Two recovery beacons, a flasher and a radio, ride side by side on an upright titanium plate outside a seabed lander. Both have 40 mm titanium bodies; their heads are 44 and 46 mm in diameter. Two holders, 60 mm apart along the bodies, carry the pair, and each has one M6 hole in the plate to fix to. Each beacon weighs 1 kg and may be snatched at 2 g, about 20 N a holder. People in gloves take the beacons out for new cells, so few fasteners, please. They stay submerged for weeks; 16 holders a year.

One bolt should do everything: fix the holder to the plate and grip both beacons. So a single M6 bolt passes between two bores, across a 2 mm slit that runs from the middle of one bore through the other and out at the end. Tightening it draws the slit shut on both bodies; loosening it frees both.

The bores are 40.1 mm, a 0.1 mm slide fit, and 52 mm apart. That leaves 7 mm between the heads and an 11.9 mm web for the 6.6 mm bolt hole. The walls outside the bores are about 6 mm, thin enough to flex.

Acetal is springy, doesn't corrode and won't scratch the beacons. Each holder is milled from 20 mm sheet, 104 × 52 mm with rounded corners, and its bores are finished to size; then it is cross-drilled, and the slit is sawn last with a 2 mm blade. A laser would leave the bores tapered and melted at this thickness, too rough for a 0.1 mm fit. The 20 N load is small beside the bolt's grip.

CAD program (build123d, mm):

```python
"""Beacon clamp. One bolt between the two bores draws the slit shut on both beacons."""

from collections import namedtuple
from build123d import *

Metric = namedtuple("Metric", "pitch clear flats hex_h head_d key nut washer")
M = {
    2: Metric(0.4, 2.4, 4, 1.4, 3.8, 1.5, None, None),
    3: Metric(0.5, 3.4, 5.5, 2, 5.5, 2.5, None, None),
    4: Metric(0.7, 4.5, 7, 2.8, 7, 3, None, None),
    5: Metric(0.8, 5.5, 8, 3.5, 8.5, 4, (4.4, 6.2), None),
    6: Metric(1, 6.6, 10, 4, 10, 5, (5.2, 7), (6.4, 12, 1.6)),
    8: Metric(1.25, 9, 13, 5.3, 13, 6, (6.8, 9.2), (8.4, 16, 1.6)),
    10: Metric(1.5, 11, 16, 6.4, 16, 8, None, (10.5, 20, 0.5)),  # wave washer, drawn flat
    16: Metric(2, 17.5, 24, 10, 24, 14, None, (17, 50, 3)),
}
BEACON_D = 40
BEACON_PITCH = 52
CLAMP_W = 104
CLAMP_H = 52
CLAMP_T = 20
CLAMP_SLIT = 2
CLAMP_PLAY = 0.1


def cross_hole(d, at, along):
    with Locations(Plane(at, z_dir=along)):
        Cylinder(d / 2, 400, mode=Mode.SUBTRACT)


with BuildPart() as piece:
    with BuildSketch():
        RectangleRounded(CLAMP_W, CLAMP_H, 14)
        with GridLocations(BEACON_PITCH, 0, 2, 1):
            Circle((BEACON_D + CLAMP_PLAY) / 2, mode=Mode.SUBTRACT)
        with Locations((-BEACON_PITCH / 2, 0)):
            Rectangle(CLAMP_W, CLAMP_SLIT, align=(Align.MIN, Align.CENTER), mode=Mode.SUBTRACT)
    extrude(amount=CLAMP_T)
    cross_hole(M[6].clear, (0, 0, CLAMP_T / 2), (0, 1, 0))

result = piece.part
```
